The belt of a small track drive needs a free-running wheel at its far end. The drive belongs to a window cleaning robot, so the wheel runs wet, at about 51 rpm, and nobody will ever oil it.

What it meets, on the wheel's axis:
- The belt is 16 mm wide, with round teeth of 3 mm at 5 mm pitch. Eighteen teeth go round the wheel, their centres at a radius of 12.85 mm; the belt's inner face lies at 13.3 mm and its outer face at 16 mm.
- The wheel turns on a fixed 4 mm pin, with two oil-filled bushes, 7.08 mm outside and 6 long, which are pressed into 7 mm seats.
- The fork's arms stand 20 mm apart.
- The belt is endless and goes on from one side. A separate ring, 1.2 mm thick, with a 19 mm spigot 2.5 mm deep and an 11.4 mm hole that the hub passes through, then closes that side.

In one direction of travel the tight run passes round this wheel: up to 100 N radially. Make 60,000 a year.

Quiet running in water without rust points to acetal, and the grooves come free with injection moulding.

The drum is 16.6 mm long, 0.6 more than the belt. It has 18 grooves for the 3 mm teeth, 3.5 mm wide at the open end and drafted to 3.15 mm at the flange, so a seated tooth has at least 0.15 mm of play. On its way in and out the silicone tooth does rub on the groove's edge, by up to 0.27 mm at the flange, and has to give way there. One flange, 30 mm across and 1.2 thick, is moulded on. It stays 1 mm inside the belt's outer face, so it can't touch the glass. The other end has a 19 mm bore, 4 mm deep, into which the separate ring is welded once the belt is on.

Four spokes, 1.2 mm thick at their thin edge, and a 1.7 mm web at the flange join the drum to a 10.6 mm hub and keep the sections thin; about 1.6 mm remains under the grooves. Each end of the hub takes a bush, which stands 0.3 mm proud. That makes 19.6 mm over the bushes between arms 20 mm apart, and only bronze rubs on them.

At 100 N the bushes see 100 / (2 x 6 x 4) = 2.1 MPa, which is light for oil-filled bronze.

The model, in CadQuery:

```python
"""Idler."""

import math
import cadquery as cq

WALL = 2.0
DRAFT = 0.6  # degrees
RIB = 1.2
CORNER_R = WALL / 2

WHEEL_TEETH = 18
DRUM_R = 13.3
GROOVE_D = 3.5
TOOTH_R = DRUM_R - 0.45
DRUM_W, DRUM_BORE, FLANGE_R, FLANGE_T = 16.6, 19.0, 15.0, 1.2
BUSH_D = 7.0
BUSH_L = 6.0
BUSH_PROUD = 0.3
WHEEL_HUB_D = BUSH_D + 3.6


def level(z0, z1):
    """The plane at height z0 that looks toward z1."""
    return cq.Workplane(cq.Plane((0, 0, z0), (1, 0, 0), (0, 0, 1 if z1 > z0 else -1)))


def post(d, z0, z1, draft=DRAFT):
    """Round post of diameter d at z0, narrowing toward z1."""
    return level(z0, z1).circle(d / 2).extrude(abs(z1 - z0), taper=draft)


def lead_in(d, z0, z1):
    """A chamfer of 0.3 at the mouth z0 of a hole that runs toward z1."""
    return post(d + 0.6, z0, z0 + math.copysign(0.4, z1 - z0), 45)


def drum_pocket(z0, z1):
    """The room between two spokes, rounded at its corners and its floor."""
    middle = (RIB + DRUM_BORE) / 2
    outline = (
        cq.Sketch()
        .circle(DRUM_BORE / 2 - 0.15)
        .circle(WHEEL_HUB_D / 2 + 0.1, mode="s")
        .push([(middle, middle)])
        .rect(DRUM_BORE, DRUM_BORE, mode="i")
        .reset()
        .vertices()
        .fillet(CORNER_R + 0.2)
        .reset()
    )
    return (
        level(z0, z1)
        .placeSketch(outline)
        .extrude(z0 - z1, taper=1)
        .faces("<Z")
        .edges()
        .fillet(CORNER_R - 0.2)
    )


def drum(hub_z):
    """Flange, grooved drum, spokes and hub with two bush seats; z = 0 is the flange's face."""
    hub_top, spoke_top, web = DRUM_W + FLANGE_T, DRUM_W - 4, 0.5
    room = drum_pocket(spoke_top, web)
    grooves = (
        level(DRUM_W, 0)
        .polarArray(TOOTH_R, 0, 360, WHEEL_TEETH)
        .circle(GROOVE_D / 2)
        .extrude(DRUM_W, taper=DRAFT)
    )
    body = (
        post(2 * FLANGE_R, 0, -FLANGE_T, 0)
        .union(post(2 * DRUM_R + 0.1, 0, DRUM_W))
        .cut(grooves)
        .cut(post(DRUM_BORE, DRUM_W, spoke_top))
        .union(post(WHEEL_HUB_D, spoke_top, hub_top, 1))
    )
    for k in range(4):
        body = body.cut(room.rotate((0, 0, 0), (0, 0, 1), 90 * k))
    body = body.cut(post(BUSH_D - 0.8, hub_top, hub_z))
    for mouth, way in ((hub_z, 1), (hub_top, -1)):
        body = body.cut(post(BUSH_D, mouth, mouth + way * (BUSH_L - BUSH_PROUD), 0))
        body = body.cut(lead_in(BUSH_D, mouth, mouth + way))
    return body


result = drum(-FLANGE_T)
```
